A 250 A knife switch, worked off load, needs a fixed contact that grips the swinging blade on both faces.

- Datum: its underside, on a copper terminal, midway between two M6 screws 16 mm apart along the pole. Nuts are 10 mm across flats; screw ends rise 9.9 mm.
- The blade is 3 mm thick with a bevelled edge. Closed, it lies 19 to 44 mm above the datum and runs 12 mm past it. Its hinge is 84 mm down the pole.
- Each side should press the blade with about 90 N, for 2,000 operations.
- An open ring of 2.8 mm spring wire pushes inward with 75 N a side, 35.5 mm up. It also crosses the contact 8.3 mm to each side, 15.4 mm up and 5.6 mm toward the hinge. It must stay captive with the blade out.
- Indoors, up to 40 °C.
- Yearly need: 30,000.

Both leaves and their foot are one strip of 2.5 mm copper, so current reaches each face of the blade without another joint. Two leaves 20 mm wide give 100 mm². Beside the ring's eyes 80 mm² is left: 250 / 80 = 3.1 A/mm². A progressive die bends the strip at an inner radius of one thickness, and it is then tinned.

The walls start 23 mm apart inside, which leaves room for the nuts. Above these they lean in and lie flat on the blade for about 20 mm. Each leaf, drawn as it sits, is bent 0.7° further in, so the free gap is 2 mm. Copper relaxes when warm, so the steel ring keeps up the grip. Its ends sit in countersunk seats, and 4 mm eyes in the shoulders hold it captive.

The tips flare by 18° to guide the blade in. The foot's rounded ends keep 3.9 mm of copper beyond each screw hole.

The model, in FreeCAD:

```python
"""Jaw post."""

import FreeCAD as App
import Part
from FreeCAD import Vector
from math import cos, radians, sin, tan

M6_FIT = 6.2
TONGUE_W, POST_SCREW_PITCH = 14, 16
POST_T, POST_R, POST_W, LEAF_W, FLARE_R = 2.5, 2.5, 28, 20, 6
SHOULDER_Z = 10.5
SHOULDER_ANGLE = 42
BLADE_T = 3
THROAT_Z, FLARE_L, FLARE_ANGLE = 44, 7.5, 18
SEAT_HOLE, SEAT_D, SEAT_Z = 2, 3.7, 35.5  # countersunk seats for the ring's ends
EYE_D, EYE_X, EYE_Y = 4, 8.3, -5.6  # the ring is threaded through both shoulders, and swung up into its seats


def leaf_line():
    """Corners of a leaf's middle line: foot, wall, shoulder, contact face and flare."""
    wall, throat, flare = (POST_W - POST_T) / 2, (BLADE_T + POST_T) / 2, radians(FLARE_ANGLE)
    line = [
        (0, POST_T / 2),
        (wall, POST_T / 2),
        (wall, SHOULDER_Z),
        (throat, SHOULDER_Z + (wall - throat) / tan(radians(SHOULDER_ANGLE))),
        (throat, THROAT_Z),
        (throat + FLARE_L * sin(flare), THROAT_Z + FLARE_L * cos(flare)),
    ]
    return [Vector(x, -LEAF_W / 2, z) for x, z in line]


def leaf_side(line, offset):
    """Edges of the line with its bends rounded, moved sideways by offset."""
    radius = POST_R + POST_T / 2
    ways = [(b - a).normalize() for a, b in zip(line, line[1:])]
    shifts = [Vector(-way.z, 0, way.x) * offset for way in ways]
    edges = []
    start = line[0] + shifts[0]
    for i, corner in enumerate(line[1:-1]):
        before, after = ways[i], ways[i + 1]
        half = before.getAngle(after) / 2
        bend_start = corner - before * (radius * tan(half)) + shifts[i]
        bend_end = corner + after * (radius * tan(half)) + shifts[i + 1]
        bend_mid = corner + (after - before).normalize() * (radius / cos(half) - radius)
        bend_mid = bend_mid + (shifts[i] + shifts[i + 1]) * (0.5 / cos(half))
        edges.append(Part.LineSegment(start, bend_start).toShape())
        edges.append(Part.Arc(bend_start, bend_mid, bend_end).toShape())
        start = bend_end
    edges.append(Part.LineSegment(start, line[-1] + shifts[-1]).toShape())
    return edges


def leaf():
    line = leaf_line()
    inner, outer = leaf_side(line, POST_T / 2), leaf_side(line, -POST_T / 2)
    tip = Part.makeLine(inner[-1].Vertexes[-1].Point, outer[-1].Vertexes[-1].Point)
    root = Part.makeLine(outer[0].Vertexes[0].Point, inner[0].Vertexes[0].Point)
    profile = Part.Wire(inner + [tip] + outer[::-1] + [root])
    return Part.Face(profile).extrude(Vector(0, LEAF_W, 0))


def sprung_leaves():
    """Two flared leaves, with the eyes and seats of a ring spring."""
    right = leaf()
    tip_corners = [e for e in right.Edges if abs(e.Length - POST_T) < 1e-4 and e.CenterOfMass.z > THROAT_Z]
    right = right.makeFillet(FLARE_R, tip_corners)

    seat, inward = Vector(BLADE_T / 2 + POST_T, 0, SEAT_Z), Vector(-1, 0, 0)
    right = right.cut(Part.makeCylinder(SEAT_HOLE / 2, POST_T + 1, seat, inward))
    right = right.cut(Part.makeCone(SEAT_D / 2, 0, SEAT_D / 2, seat, inward))

    shoulder = radians(SHOULDER_ANGLE)
    eye_z = SHOULDER_Z + ((POST_W - POST_T) / 2 - EYE_X) / tan(shoulder)
    out = Vector(cos(shoulder), 0, sin(shoulder))
    right = right.cut(Part.makeCylinder(EYE_D / 2, 2 * POST_T, Vector(EYE_X, EYE_Y, eye_z) - out * POST_T, out))
    return [right, right.mirror(Vector(0, 0, 0), Vector(1, 0, 0))]


def end_foot():
    r, y = TONGUE_W / 2, POST_SCREW_PITCH / 2
    outline = Part.Wire([
        Part.LineSegment(Vector(r, -y, 0), Vector(r, y, 0)).toShape(),
        Part.Arc(Vector(r, y, 0), Vector(0, y + r, 0), Vector(-r, y, 0)).toShape(),
        Part.LineSegment(Vector(-r, y, 0), Vector(-r, -y, 0)).toShape(),
        Part.Arc(Vector(-r, -y, 0), Vector(0, -y - r, 0), Vector(r, -y, 0)).toShape(),
    ])
    return Part.Face(outline).extrude(Vector(0, 0, POST_T))


def contact_post(foot, leaves):
    body = foot.multiFuse(leaves).removeSplitter()
    for y in (-POST_SCREW_PITCH / 2, POST_SCREW_PITCH / 2):
        body = body.cut(Part.makeCylinder(M6_FIT / 2, POST_T, Vector(0, y, 0)))
    return body.removeSplitter()


result = contact_post(end_foot(), sprung_leaves())
Part.show(result)
```
